Below the fixed bearings of a ball screw, a lock nut clamps the inner rings. The nut cannot press on them directly, because the housing's floor and a seal are in between. This part carries the clamping force through and gives the seal a surface to run on.

Measured down from the bearing's lower face:

- the inner ring has an 8 mm bore and is 12.5 mm outside
- the seal, 12 × 18 × 3 mm, touches at 1.2 mm
- the housing's wall has a 13 mm bore and ends at 5 mm
- the lock nut, 17 mm across, turns with the screw and must stay 2 mm clear of the housing.

The screw's journal is 8 mm. The part is pushed up from below through the seal, which is already fitted. It turns at up to 1,200 rpm and passes on 530 N when the drive stalls. The seal is greased. 150 a year are needed.

A plain sleeve does both jobs: 12 mm outside for the seal and 7 mm long, which is 5 mm through the housing's floor plus 2 mm of clearance for the nut. In the 13 mm wall it runs with a 0.5 mm gap.

Its upper end tapers over 0.7 mm, by 0.4 mm on the radius. Without that lead-in, the sharp edge would catch the seal's lip as the sleeve is pushed up. The lip then runs 0.5 mm below the taper, on the full diameter.

The tapered end still bears on the inner ring between 8.1 and 11.2 mm, about 47 mm². The nut's clamp comes on top of the 530 N: tightened to 4 N·m on its M8 × 1 thread, it presses with about 4 / (0.2 × 0.008) = 2,500 N. Together that is at most 3,030 N, or 64 MPa, which is low for a steel that yields at about 200 MPa.

The bore is 8.1 mm, so the sleeve slides over the journal. I turn it from 303 stainless. The outside is then plunge-ground to Ra 0.2 to 0.8 µm, because the lip rubs there at π × 12 mm × 20 rev/s = 0.75 m/s, and the spiral that turning leaves would pump grease past it. It is faced to length and passivated.

The part in build123d (millimetres):

```python
"""Bearing spacer. The seal runs on it. z = 0 is its lower end, on the lock nut; the bearing's lower face is at z = 7."""

from build123d import *

ON = (Align.CENTER, Align.CENTER, Align.MIN)
slip = 0.1
screw_d = 12
journal_d = 8
seal_lead = 0.4
seal_lead_l = 0.7
spacer_d, spacer_h = screw_d, 7


def rod(diameter, z0, z1, mode=Mode.ADD):
    with Locations((0, 0, z0)):
        Cylinder(diameter / 2, z1 - z0, align=ON, mode=mode)


def bore(diameter, z0, z1):
    rod(diameter, z0, z1, Mode.SUBTRACT)


with BuildPart() as part:
    rod(spacer_d, 0, spacer_h - seal_lead_l)
    with Locations((0, 0, spacer_h - seal_lead_l)):
        Cone(spacer_d / 2, spacer_d / 2 - seal_lead, seal_lead_l, align=ON)
    bore(journal_d + slip, 0, spacer_h)

result = part.part
```
